- Hand lever across a drive tray's front; it plugs the drive in and out. Datum: x = 0 is the back of the plastic housing, +x forward; y = 0 middle, z = 0 mid-height.
- Turns 43° on a vertical pin at x 10.5, y −30.4, round a housing nose 9.5 high. Pin head 5.3 wide, z 5.5 to 6.9; below, its tail is 2.1 thick, and a washer 5 × 0.3 on it must lie flush.
- A steel U, z −5.6 to 5.5, brings claws whose front edges lie at x 9.5. It bears forward at x 15.5.
- Bay bar, seated: x 9.5 to 11.5 or 12, outward from y −38.1 to −38.5. Opening must push the tray out by 4, against 40 N, with 15 N by hand.
- Latch beak: back at x 15.05, left end y 20.6. Housing guides there are 8.3 apart.
- Air 0.5 l/s, at most 3 m/s, into a duct y −19.2 to 17.6, 10.4 high.
- 50 N abuse; V-0; 500,000 a year.
- Room, shut: x to 23, z ±8.

Force sets the layout. The heel's corner is 10.1 from the pin and a finger can pull 45 out, so 40 N at the bar needs 40 × 10.1 / 45 = 9 N before friction. The heel moves 7.4 over 43°. Less the 2.2 of play round the thinnest bar, the tray comes out by 5.2.

I mould it in PBT-GF30 V0 for stiffness, as a channel: two cheeks about 1.4 thick, 14 high overall, joined by a front wall. The channel takes the steel U and the housing's nose. The plastic claws are set back by 0.2, so only steel draws on the bar.

Six vents of 10.4 × 4.2 total 245 mm², which passes the air at 2 m/s.

At the free end a catch 8 high reaches to y 22.1, so the beak overlaps it by 1.5. A 35° ramp on its leading corner pushes the beak aside.

The upper cheek has a 5.4 hole for the pin's head; the lower one is counterbored 0.3 for the washer.

The part in CadQuery (millimetres):

```python
"""Lever."""

import cadquery as cq
from math import cos, dist, radians, sin, sqrt, tan

DRAFT = 0.5
LEAN = tan(radians(DRAFT))
PLAY, SNUG, NEAR = 0.2, 0.1, 0.05  # a side: where pieces pass each other, where they fit, where they bear
POCKET_R = 0.5  # inside corners of mouldings
FRONT_H, FRONT_Y, FRONT_X, FRONT_R, EDGE_R = 14, 40, 21, 170, 0.3
PIVOT, HUB_R, OPEN = (10.5, -30.4), 8.3, 43
FLANK_ANGLE, SHOULDER_ANGLE, CLAW_R = 180 + OPEN, 130, 0.5  # where the cheek's edges leave the hub
NOTCH_X, NOTCH_Y = (9.5, 13.7), -36.4
STEEL_PROUD = 0.2  # the insert, not the plastic, bears on the bay
HEEL_X, BLEND_Y = 15.1, -32.5
SWEEP_FROM, SWEEP_TO, TIP_Y = (10.7, -2), (14, 17.6), 21.3
CHEEK_IN = 5.6
FACE_BACK, FACE_X, FACE_END = 15.5, 17, 20  # the lever's wall
FACE_BEND = [(NOTCH_X[1], -39), (FACE_BACK, -35.8)]
SCOOP_Y, SCOOP_R = (-21.2, -13), 2
ROW_Z, VENT_H, VENT_L, VENT_R, VENT_PITCH = 2.8, 4.2, 10.4, 1.8, 13.6
GROOVE_Y, GROOVE_L, GROOVE_X, GROOVE_SLANT, GROOVE_R = -28.9, 13.2, 17.2, 5, 1.3
CATCH_X, CATCH_Y, CATCH_H = (13, 15), (18, 22.1), 8
RAMP_L, RAMP_ANGLE = 1.5, 35  # on the catch and on the button's beak
RAMP_W = RAMP_L * tan(radians(RAMP_ANGLE))
HEAD_D = 5.3
TAIL_D = 2.1
WASHER_D = 5
WASHER_T = 0.3


def front(y):
    """The point at y on the arc that lever and bezel share."""
    return FRONT_X - FRONT_R + sqrt(FRONT_R**2 - y**2), y


def polar(angle, out, across=0):
    """A point so far out from the pivot at an angle, and so far across."""
    c, s = cos(radians(angle)), sin(radians(angle))
    return PIVOT[0] + out * c - across * s, PIVOT[1] + out * s + across * c


def tangent(angle, x):
    """Where the line that leaves the hub at an angle reaches x."""
    return polar(angle, HUB_R, (polar(angle, HUB_R)[0] - x) / sin(radians(angle)))


def rounded(face, points, radius):
    """A flat face with its corners at the points rounded."""
    corners = [min(face.Vertices(), key=lambda v: dist(v.toTuple()[:2], p)) for p in points]
    return face.fillet2D(radius, corners)


def cheek(back=0):
    """The lever seen from above, with the claw that locks in the bay's wall; back sets the notch's edges back."""
    claw, shoulder = tangent(FLANK_ANGLE, NOTCH_X[0] - back), tangent(SHOULDER_ANGLE, SWEEP_FROM[0])
    notch = [(NOTCH_X[1], NOTCH_Y + back), (NOTCH_X[0] - back, NOTCH_Y + back)]
    outline = (
        cq.Workplane("XY")
        .moveTo(*front(TIP_Y))
        .threePointArc(front(0), front(BLEND_Y))
        .tangentArcPoint((HEEL_X, -FRONT_Y), relative=False)
        .lineTo(NOTCH_X[1], -FRONT_Y)
        .lineTo(*notch[0])
        .lineTo(*notch[1])
        .lineTo(*claw)
        .lineTo(*polar(FLANK_ANGLE, HUB_R))
        .threePointArc(polar((FLANK_ANGLE + SHOULDER_ANGLE) / 2, HUB_R), polar(SHOULDER_ANGLE, HUB_R))
        .lineTo(*shoulder)
        .lineTo(*SWEEP_FROM)
        .tangentArcPoint(SWEEP_TO, relative=False)
        .tangentArcPoint(front(TIP_Y), relative=False)
        .close()
    )
    return rounded(cq.Face.makeFromWires(outline.val()), (claw, shoulder, *notch), CLAW_R)


def cheek_inside(x):
    """Height of a cheek's inner face, which is drafted away from the lever's wall."""
    return CHEEK_IN + abs(x - FACE_BACK) * LEAN


def in_rows(x, y):
    """Selects what lies wholly within the upper or the lower row of openings, between two x and two y."""
    low, high = ROW_Z - VENT_H / 2 - EDGE_R, ROW_Z + VENT_H / 2 + EDGE_R
    upper = cq.selectors.BoxSelector((x[0], y[0], low), (x[1], y[1], high), boundingbox=True)
    lower = cq.selectors.BoxSelector((x[0], y[0], -high), (x[1], y[1], -low), boundingbox=True)
    return upper + lower


half = FRONT_H / 2
wall_half = half - 2 * EDGE_R  # ends inside the cheeks, clear of their rounded rims
profile = (
    cq.Workplane("XY")
    .moveTo(FACE_X, FACE_END)
    .lineTo(FACE_X, SCOOP_Y[1])
    .tangentArcPoint(front(SCOOP_Y[0]), relative=False)
    .polyline(
        [(FRONT_X, SCOOP_Y[0]), (FRONT_X, -FRONT_Y), (NOTCH_X[1], -FRONT_Y), *FACE_BEND, (FACE_BACK, FACE_END)],
        includeCurrent=True,
    )
    .close()
)
section = cq.Face.makeFromWires(profile.val()).intersect(cheek()).clean().Faces()[0]
section = rounded(section, [front(SCOOP_Y[0])], SCOOP_R)
wall = cq.Workplane("XY").add(section).extrude(2 * wall_half).translate((0, 0, -wall_half))

# Six vents and two grooves, with rounded rims
vents = (
    cq.Workplane("YZ", origin=(FACE_BACK, 0, 0))
    .rarray(VENT_PITCH, 2 * ROW_Z, 3, 2)
    .rect(VENT_L - 2 * VENT_R, VENT_H - 2 * VENT_R)
    .offset2D(VENT_R)
    .extrude(FRONT_X - FACE_BACK, taper=-2 * DRAFT)
)
wall = wall.cut(vents).edges(in_rows((FACE_BACK + EDGE_R, FRONT_X), (-FACE_END, FACE_END))).fillet(EDGE_R)

slant = radians(GROOVE_SLANT)
groove_floor = cq.Plane((GROOVE_X, GROOVE_Y, 0), (sin(slant), cos(slant), 0), (cos(slant), -sin(slant), 0))
grooves = (
    cq.Workplane(groove_floor)
    .rarray(1, 2 * ROW_Z, 1, 2)
    .rect(GROOVE_L - 2 * GROOVE_R, VENT_H - 2 * GROOVE_R)
    .offset2D(GROOVE_R)
)
for outline in grooves.vals():
    groove = cq.Solid.extrudeLinear(outline, [], cq.Vector(FRONT_X - FACE_BACK, 0, 0))
    wall = wall.cut(cq.Workplane(obj=groove))
wall = (
    wall.edges(in_rows((FACE_BACK, FRONT_X), (GROOVE_Y - GROOVE_L / 2 - EDGE_R, GROOVE_Y + GROOVE_L / 2 + EDGE_R)))
    .filter(lambda e: all(groove_floor.toLocalCoords(p).z > EDGE_R for p in (e.startPoint(), e.endPoint())))
    .fillet(EDGE_R)
)

lever = (
    cq.Workplane("XY")
    .add(cheek(STEEL_PROUD))
    .extrude(2 * half)
    .translate((0, 0, -half))
    .edges("not |Z")
    .fillet(EDGE_R)
)

# Channel and scoop, drafted away from the wall
reach = [(x, cheek_inside(x)) for x in (0, FACE_BACK, FRONT_X + 1)]
channel = (
    cq.Workplane("XZ", origin=(0, 2 * FRONT_Y, 0))
    .polyline([(x, -z) for x, z in reach] + reach[::-1])
    .close()
    .extrude(4 * FRONT_Y)
)
lever = lever.cut(channel).union(wall)

# Catch that lies behind the button's beak
(back, face), (root, tip) = CATCH_X, CATCH_Y
catch = (
    cq.Workplane("XY", origin=(0, 0, -CATCH_H / 2))
    .polyline([
        (back, root), (FACE_BACK, root), (FACE_BACK, FACE_END - POCKET_R), (FACE_X, FACE_END),
        (face, FACE_END), (face, tip), (back + RAMP_L, tip), (back, tip - RAMP_W),
    ])
    .close()
    .extrude(CATCH_H)
)
lever = lever.union(catch)

# The pin's head stands in the upper cheek; its washer is sunk in the lower one
lever = (
    lever.copyWorkplane(cq.Workplane("XY", origin=(*PIVOT, half)))
    .cskHole(HEAD_D + 2 * NEAR, HEAD_D + 2 * PLAY, 90, half)
    .copyWorkplane(cq.Workplane("YX", origin=(*PIVOT, -half)))
    .cboreHole(TAIL_D + 2 * SNUG, WASHER_D + 2 * SNUG, WASHER_T, half)
)

result = lever
```
